Paint hoses run through the middle of a painting robot's wrist drive. They need a smooth fixed wall between them and a gear sleeve that turns at up to 100 rpm.

All distances are forward from the housing's rear face:

- Recess 80 mm across, 5 mm deep; the forearm's end, with a 70 mm hole, closes it.
- Fixed housing bore, 71 mm, from 5 to 28 mm.
- Turning sleeve, 71 mm bore, from 62 mm onward. A rotary seal, 68 x 71 x 2, runs in it at 67 mm.
- Another part turns inside that sleeve from 184.5 mm on and must not be touched.
- Hose bundle: 55 mm.
- Leaked paint and thinner must not reach the grease outside, nor grease the hoses.
- Up to 60 °C.
- 400 a year.

Hoses slide on this wall and thinner may wet it. PTFE suits both, and it is turned from tube.

Plain PTFE isn't safe here, though. It insulates, so the sliding hoses would charge it, and a spark from it can light thinner vapour. Its resistance is far above the 1 gigaohm below which charge drains away. So the tube is of conductive carbon-filled PTFE, under 1 gigaohm from bore to flange, and the flange earths it on the bare aluminium of the recess. The housing's designer is asked to keep paint and sealant out of that recess, and to earth the housing.

The bore is 64 mm. Ahead of the rotary seal the outside is 68.8 mm, which leaves 1.1 mm to the turning sleeve. From the seal back it is 70.4 mm, close in the fixed bore and 0.3 mm clear of the sleeve's last 5 mm. A flange 5 mm thick fills the recess, and the forearm traps it. It is turned 0.05 to 0.1 mm thicker than the recess is deep, so that the forearm presses it onto its bare seat; a loose liner could lose its earth. The model shows it flush.

PTFE grows about 0.8 mm more than the aluminium housing at 60 °C. So the liner is held only at the flange and ends at 182.5 mm, 2 mm short of the turning part.

Two grooves do the sealing. One, 12 mm from the rear, takes a 2.5 mm O-ring against the fixed bore. The other, at 67 mm, holds the rotary seal. Its front side is only 0.4 mm high, so the seal snaps over it with little stretch.

CAD program (OpenSCAD, mm):

```openscad
// Hose liner, of conductive carbon-filled PTFE. z runs backward, and the housing's rear face is at z = 220.

$fn = 192;

FOREARM = 1400;
PLAY = 0.02;
FORE_END = 1180;
HOUSING_REAR = FOREARM - FORE_END;
SLEEVE_END = 158;
LINER_BORE = 32;
LINER_LIP = 35.2;
LINER_LEG = 35.5;
SEAL_GROOVE = [34, 2.15];
SEAL_BEAD = SEAL_GROOVE[0] + 0.4;  // the rotary seal's groove is half open: the seal snaps over this low side
LINER_GAP = 2;  // between the PTFE hose liner, which grows with heat, and the collar that turns in front of it
LINER_GROOVE = [33.4, 3.15];

function rz(corner) = [corner[0], corner[1]];
function toward(from, to, distance) = from + distance * (to - from) / norm(to - from);

// A turned profile of [r, z] or [r, z, chamfer], with its chamfers as points.
function broken(profile) =
    let (n = len(profile))
    [for (i = [0 : n - 1])
        let (a = rz(profile[(i + n - 1) % n]), b = profile[i], c = rz(profile[(i + 1) % n]))
        each len(b) > 2 ? [toward(rz(b), a, b[2]), toward(rz(b), c, b[2])] : [b]];

LINER_FLANGE = 40;  // it earths the liner on the housing's bare recess, and is turned 0.05 to 0.1 thicker than that is deep; drawn flush
// the hose liner's seal runs in the turn sleeve's rear end, near the flange that centres it
SLEEVE_SEAL_AT = SLEEVE_END - 5;
LINER_CORD_AT = HOUSING_REAR - 12;
LINER_FRONT = LINER_LEG + LINER_GAP;
HOSE_LINER = [
    [LINER_BORE, LINER_FRONT, 0.5],
    [SEAL_BEAD, LINER_FRONT, 0.8],
    [SEAL_BEAD, SLEEVE_SEAL_AT],
    [LINER_LIP, SLEEVE_SEAL_AT],
    [LINER_LIP, HOUSING_REAR - 5],
    [LINER_FLANGE - PLAY, HOUSING_REAR - 5, 0.5],
    [LINER_FLANGE - PLAY, HOUSING_REAR],
    [LINER_BORE, HOUSING_REAR, 2]
];

module groove_at(size, z) {
    translate([size[0], z - size[1] / 2])
        square(size);
}

rotate_extrude()
    difference() {
        polygon(broken(HOSE_LINER));
        groove_at(SEAL_GROOVE, SLEEVE_SEAL_AT);
        groove_at(LINER_GROOVE, LINER_CORD_AT);
    }
```
